- A 16 kg battery slides into a robot from the rear and plugs in at its front end. Closing the rear door must push it home; this part sits between door and battery.
- Two per robot, 400 a year.
- The battery offers two flat cheeks, each 26 mm wide and 104 mm high. With the door shut, 9 mm remains between cheek and door.
- The battery rests on a smooth plastic mat; reckon with friction of 0.3.
- Steel rings in the door's seal stop the door 2 mm from the wall. The gap still varies with the length of the pack and the stray of the welded box.
- Dry side of the door. Screws hold the battery once it is home, so the push is needed only at closing.

Friction resists with 16 × 9.81 × 0.3 = 47 N, or 24 N a pad. A rigid block would either miss the battery or keep the door from closing, since the gap varies. A block of foam 12 mm thick, squeezed by a quarter to 9 mm, pushes over the whole range.

At 24 x 96 mm it stays inside the cheek, 1 mm from its sides and 4 mm from its ends. The area of about 2,300 mm² needs only some 10 kPa to overcome friction. Soft open-cell foam gives less than that at this squeeze, so the pad is of medium closed-cell EPDM foam, which gives at least 35 kPa, or 80 N a pad; the plug's own resistance comes on top and has to be tried.

The pad is a plain rectangle with 3 mm corners, bonded to the door. A steel-rule die for such a shape costs little and cuts it in one stroke, which suits 400 a year.

The part in CadQuery (millimetres):

```python
"""Battery pad."""

import cadquery as cq

PAD = (24, 96, 3)
PAD_T = 12

w, h, r = PAD
result = (
    cq.Workplane("XY")
    .rect(w, h)
    .extrude(PAD_T)  # squeezed by a quarter
    .edges("|Z")
    .fillet(r)
)
```
